A bakery machine consists of two sections, of 300 and 450 kg, bolted together back to front. This rail is one of two that cross the rear of the lighter section, one 1095 mm above the other, and take two of the four bolts each.

- It closes the space between two upright posts of 40 mm square stainless tube, whose inner faces are 767 mm apart, and lies flush with them front and rear.
- Measured from its middle, an M10 cap screw sits at 304 mm on each side, at mid-height. It holds an angle bracket, 40 mm high, against the rail's rear face.
- The screws go in from the front, and their heads are 16 mm across.
- When the machine is slung by the lighter section, each screw pulls with 750 N and carries 1.1 kN downward.
- Flour and wet cleaning.
- 120 a year.

The posts are 40 mm square stainless tube, so the rail is the same: 40 x 40 x 3 in 304, sawn square to 767 mm. It then lies flush and welds to them without any fitting.

The load is small for this section. From screw to post is 79.5 mm, so the pull gives 60 N·m and the weight 87 N·m. At the screw holes the section modulus is about 3.2 cm³ against the pull and 4.8 against the weight, which makes some 37 MPa together.

The real question is how to bolt to a hollow tube. A screw through both walls would squeeze them together and never stay tight. The front wall therefore has an 18 mm hole that lets the 16 mm head pass into the tube, and the rear wall an 11 mm hole. The screw clamps only that rear wall against the bracket. All four holes are drilled on the tube's middle line, so the rail can be turned end for end.

Left open, the two 18 mm holes would let in flour and wash water, which could stand 8 mm deep in the tube below them. Each is therefore shut with a rubber plug for an 18 mm hole in a 3 mm wall, pressed in once its screw is tight and before the machine is used. The screw's head lies 24 mm behind the front wall, so the plug has room.

The part in FreeCAD (millimetres):

```python
"""Dock rail."""

import FreeCAD as App
import Part
from FreeCAD import Vector

SKIN = 1.5
TUBE = 40
TUBE_WALL = 3
TUBE_R = 4
HEAD_HOLE = 18  # lets an M10 cap screw into a tube, so that it clamps one wall only; a rubber plug then shuts it
CLEAR = {3: 3.4, 4: 4.5, 5: 5.5, 6: 6.6, 8: 9, 10: 11, 12: 13.5, 16: 17.5}
SIDES = (-1, 1)
HALF = 425
FRAME_OUT = HALF - SKIN
FRAME_IN = FRAME_OUT - TUBE
DOCK_X = 304
Y = Vector(0, 1, 0)


def rounded_bar(w, h, start, end, r):
    """A rectangular bar along x with its long edges rounded."""
    bar = Part.makeBox(end - start, w, h, Vector(start, -w / 2, -h / 2))
    return bar.makeFillet(r, [e for e in bar.Edges if e.BoundBox.XLength > (end - start) / 2])


def tube(w, h, start, end):
    """A rectangular tube along x."""
    outer = rounded_bar(w, h, start, end, TUBE_R)
    inner = rounded_bar(w - 2 * TUBE_WALL, h - 2 * TUBE_WALL, start, end, TUBE_R - TUBE_WALL)
    return outer.cut(inner)


def holes(shape, points, way, d, depth):
    return shape.cut([Part.makeCylinder(d / 2, depth, p, way) for p in points])


def make_dock_rail():
    rail = tube(TUBE, TUBE, -FRAME_IN, FRAME_IN)
    rail = holes(rail, [Vector(s * DOCK_X, -TUBE / 2, 0) for s in SIDES], Y, HEAD_HOLE, TUBE_WALL)
    rail = holes(rail, [Vector(s * DOCK_X, TUBE / 2, 0) for s in SIDES], -Y, CLEAR[10], TUBE_WALL)
    return rail.removeSplitter()


result = make_dock_rail()
Part.show(result)
```
